A thin steel screen in a vacuum pump's inlet keeps wafer chips off the rotor. Something must hold it down, yet let the user change it from above by hand. Heights are from the screen's upper face.

- Screen: 212.5 mm across, about 60 g, resting on a ledge. Its holes lie within 206 mm.
- Inlet recess: 213 mm bore, with the flange face at 8.5 mm. Nothing may stand above that face.
- Groove in the recess wall: 216.4 mm across, from 0 to 3 mm.
- Cover as little of the holes as possible.
- No loose small parts that could fall into the pump.
- High vacuum with traces of chlorine; the flange may reach 120 °C.
- 400 a year.

A sprung wire ring holds the screen all round without screws that could drop into the pump. It is 3 mm wire, which fills the groove's height and lies directly on the screen. It springs out to the groove's 216.4 mm, so 1.7 mm of the wire sits behind the recess wall, more than half its thickness.

In the groove the ring covers 340°, and each end turns inward as an ear with an 8 mm straight. To come out, the ring must shrink by 1.7 mm in radius, so the ears close by about 2π × 1.7 = 11 mm. They stand about 17 mm apart, which is enough.

Bent to the groove's own diameter, the ring would only touch the groove and not press outward, so one bent slightly small would sit loose and could slip out. Its free outside diameter is therefore 220.4 mm, 4 mm over the groove's, and the program draws this free shape. The free ears stand about 28 mm apart and close by about 2π × 3.7 = 23 mm until the ring comes out. That bends the wire to only 2 × 23 × 190,000 × 1.5/(3π × 106.7²) = 122 MPa, low for spring wire, so it springs back.

Stainless 301 spring wire suits the gas and is bent to shape. Only the two ears reach over the holes to any extent.

The part in FreeCAD (millimetres):

```python
"""Screen clip. Its two ears are pinched together to free it.

Drawn free, as bent; the groove closes it to 216.4 mm outside.
z = 0 is the middle of the wire, 1.5 mm above the screen's upper face.
"""

import math

import FreeCAD as App
import Part
from FreeCAD import Vector

CLIP_R = 108.7  # 106.7 in the groove
CLIP_D = 3
CLIP_ARC = 333.7  # 340 in the groove
EAR_BEND = 6
EAR_L = 8

hoop = Part.makeCircle(CLIP_R, Vector(0, 0, 0), Vector(0, 0, 1), 0, CLIP_ARC)

ears = []
for angle, way in (0, -1), (CLIP_ARC, 1):
    a = math.radians(angle)
    outward = Vector(math.cos(a), math.sin(a), 0)
    along = Vector(-math.sin(a), math.cos(a), 0) * way
    centre = outward * (CLIP_R - EAR_BEND)
    start = outward * CLIP_R
    middle = centre + (outward + along) * (EAR_BEND / math.sqrt(2))
    bend_end = centre + along * EAR_BEND
    tip = bend_end - outward * EAR_L
    ears.append((start, middle, bend_end, tip))

start1, middle1, bend_end1, tip1 = ears[0]
start2, middle2, bend_end2, tip2 = ears[1]
path = Part.Wire([
    Part.LineSegment(tip1, bend_end1).toShape(),
    Part.Arc(bend_end1, middle1, start1).toShape(),
    hoop,
    Part.Arc(start2, middle2, bend_end2).toShape(),
    Part.LineSegment(bend_end2, tip2).toShape(),
])

profile = Part.Wire([Part.makeCircle(CLIP_D / 2, tip1, bend_end1 - tip1)])

result = path.makePipeShell([profile], True, False)
Part.show(result)
```
